This piece closes the wide end of a gas ball valve and takes one of its two pipes. All places are along the pipe, from the ball's centre.

The housing has an M32 × 1.25 internal thread from 7.7 to 14.4 mm, then a plain 32.2 mm mouth up to its rim at 16.4 mm, which is 35.5 mm across. The cap must come to rest on that rim, because its depth sets the squeeze on a PTFE seat. The seat is 22.9 mm across and 2.2 mm thick, with its back at 11.5 mm. The ball is 28 mm, with a 17.5 mm bore.

The pipe has a G3/4 male end and needs 10 mm of thread or more. A spanner holds the cap while the pipe is tightened. Nothing may reach beyond 30 mm.

It sees 60 bar in the test and 200 N m of pipe bending. We need 200,000 a year.

Pressure, bending and a spanner all act on a short ring, so I choose CW617N brass. It is hot forged along its axis with a hollow from each side, which saves boring out a solid blank, then plated and turned.

The flange lands on the rim at 16.4 mm and fixes the pocket's floor at 11.5 mm. The pocket is 23 mm wide, with a chamfer that leads the seat in. Behind it a 2.6 mm web carries the floor of the port.

The port is 13.4 mm deep: 11.4 mm of thread and a 2 mm relief. That relief lies under the plain end of the spigot, where the wall is 2.65 mm. The outside thread therefore runs out without a groove; one cut to the thread's root would leave about 1.9 mm.

Eight flats, 31 mm apart at the flange, taper by 1.5° a side so that the forging leaves its die.

The model, in CadQuery:

```python
"""End cap."""

from math import radians, tan
import cadquery as cq

PIPE_D = 26.441
PORT_L = 13.4  # a pipe end screws in down to the floor
RELIEF_D, RELIEF_W, RELIEF_CHAMFER = 26.7, 2, 0.8  # where the thread runs out
BORE_D = 17.5
MOUTH_CHAMFER = 0.4
FLATS_AF, FLATS, CORNER_R = 31, 8, 1
END_FACE_D, END_CHAMFER_ANGLE = 30.4, 32
JOINT_X = 16.4
BAND_D = 35.5
JOINT_D = 32
CAP_END_X, FLANGE_X, FLANGE_D, FLANGE_R, FLANGE_DRAFT = 27.5, 18.9, 35.4, 1.2, 6
FLATS_DRAFT = 1.5
SPIGOT_X, SPIGOT_CHAMFER = 8, 0.9
POCKET_D, POCKET_MOUTH_X, POCKET_X = 23, 9, 11.5  # the pocket's wall backs the port's floor, where a pipe end bears


def lean(length, angle):
    """How far a face that slants by angle moves over length."""
    return length * tan(radians(angle))


def octagon(across_flats, corner_r):
    corner_to_centre = across_flats / 2 / cq.Vector(1, 0, 0).dot(
        cq.Vector(1, tan(radians(180 / FLATS)), 0).normalized())
    return cq.Sketch().regularPolygon(corner_to_centre, FLATS).vertices().fillet(corner_r)


def turned(outline):
    """The outline of (x, r) points, revolved about the X axis."""
    return cq.Workplane("XY").polyline(outline).close().revolve(360, (0, 0, 0), (1, 0, 0))


def port(end):
    """The room from a pipe end to the seat pocket: mouth, G3/4 thread, relief and throat."""
    floor = end - PORT_L
    return turned([
        (0, 0), (0, POCKET_D / 2), (POCKET_X, POCKET_D / 2), (POCKET_X, BORE_D / 2),
        (floor, BORE_D / 2), (floor, RELIEF_D / 2 - RELIEF_CHAMFER), (floor + RELIEF_CHAMFER, RELIEF_D / 2),
        (floor + RELIEF_W, RELIEF_D / 2), (floor + RELIEF_W, PIPE_D / 2),
        (end - MOUTH_CHAMFER, PIPE_D / 2), (end, PIPE_D / 2 + MOUTH_CHAMFER), (end, 0),
    ])


def cap_outside(end_x):
    """The cap's forged flange and spanner flats."""
    flange = turned([
        (JOINT_X, 0), (JOINT_X, FLANGE_D / 2),
        (FLANGE_X, FLANGE_D / 2 - lean(FLANGE_X - JOINT_X, FLANGE_DRAFT)), (FLANGE_X, 0),
    ]).faces(">X").edges().fillet(FLANGE_R)

    length = end_x - JOINT_X
    across_flats = FLATS_AF + 2 * lean(FLANGE_X - JOINT_X, FLATS_DRAFT)
    draft = lean(length, FLATS_DRAFT)
    flats = (
        cq.Workplane("YZ", origin=(JOINT_X, 0, 0))
        .placeSketch(
            octagon(across_flats, CORNER_R),
            octagon(across_flats - 2 * draft, CORNER_R - draft).moved(cq.Location(cq.Vector(0, 0, length))),
        )
        .loft(ruled=True)
    )
    return flange.union(flats)


# Chamfer over the corners
end_chamfer = turned([
    (CAP_END_X, END_FACE_D / 2), (CAP_END_X, BAND_D / 2),
    (CAP_END_X - lean((BAND_D - END_FACE_D) / 2, END_CHAMFER_ANGLE), BAND_D / 2),
])

# Spigot, whose thread runs out without a groove, and a lead-in for the seat
spigot = turned([
    (POCKET_MOUTH_X, 0), (POCKET_MOUTH_X, POCKET_D / 2), (SPIGOT_X, POCKET_D / 2 + POCKET_MOUTH_X - SPIGOT_X),
    (SPIGOT_X, JOINT_D / 2 - SPIGOT_CHAMFER), (SPIGOT_X + SPIGOT_CHAMFER, JOINT_D / 2),
    (JOINT_X, JOINT_D / 2), (JOINT_X, 0),
])

result = cap_outside(CAP_END_X).cut(end_chamfer).union(spigot).cut(port(CAP_END_X))
```
